Insulated wall boxes for electrical gear join side by side, and each joint needs one seal round its 250 x 94 mm opening to keep out dust and water jets (IP65). The seal lies in a groove in the left face of a box, 4.5 mm deep and centred on the opening, between an inner wall of 253 x 97 mm with 2 mm corners and an outer wall of 264 x 108 mm with 7.5 mm corners; the next box presses on it with a rib 2.4 mm wide, which ends level with its own face and runs 4.2 mm outside the opening. Plastic wedges pushed on by hand draw the two faces together until they touch, and 20,000 seals are needed a year.

When the two faces touch, the rib leaves 4.5 mm between itself and the bottom of the groove. I make the seal 6.5 mm high, so it is squeezed by 2 mm, or 31%, however hard the wedges pull. Polyurethane foam takes that squeeze with little force, which suits wedges pushed on by hand.

It is moulded as one endless loop, because a cut strip would leave a butt joint that could leak. The loop measures 263.8 x 107.8 mm outside and is 5.3 mm wide, so it drops into the groove with about 0.1 mm to spare at each side and can be bonded there.

Both upper edges are rounded to 2.3 mm. The seal stands 2 mm out of the groove, so all of the exposed part lies within the rounding. The foam thus keeps away from the two faces and is not nipped between them as they close.

The part in FreeCAD (millimetres):

```python
"""Side seal. The centre of the opening lies at x = 0, y = 56; z = 0 is the bottom of the groove."""

import FreeCAD as App
import Part
from FreeCAD import Vector

HALF_Y = 160
MOUTH = 35
MOUTH_Z = (9, 103)
LIP, BEAD, BEAD_H = 1.5, 5.5, 6.5


def loop(half, out, start, end):
    """The outline that runs round a flange opening, so far outside it."""
    x = half - MOUTH + out
    y0, y1 = MOUTH_Z[0] - out, MOUTH_Z[1] + out
    block = Part.makeBox(2 * x, y1 - y0, end - start, Vector(-x, y0, start))
    corners = [e for e in block.Edges if abs(e.CenterOfMass.z - (start + end) / 2) < 0.01]
    return block.makeFillet(max(1, out + 0.5), corners)


half = HALF_Y

seal = loop(half, LIP + BEAD - 0.1, 0, BEAD_H)
seal = seal.cut(loop(half, LIP + 0.1, 0, BEAD_H)).removeSplitter()
top = [e for e in seal.Edges if abs(e.CenterOfMass.z - BEAD_H) < 0.01]
seal = seal.makeFillet(2.3, top)

result = seal
Part.show(result)
```
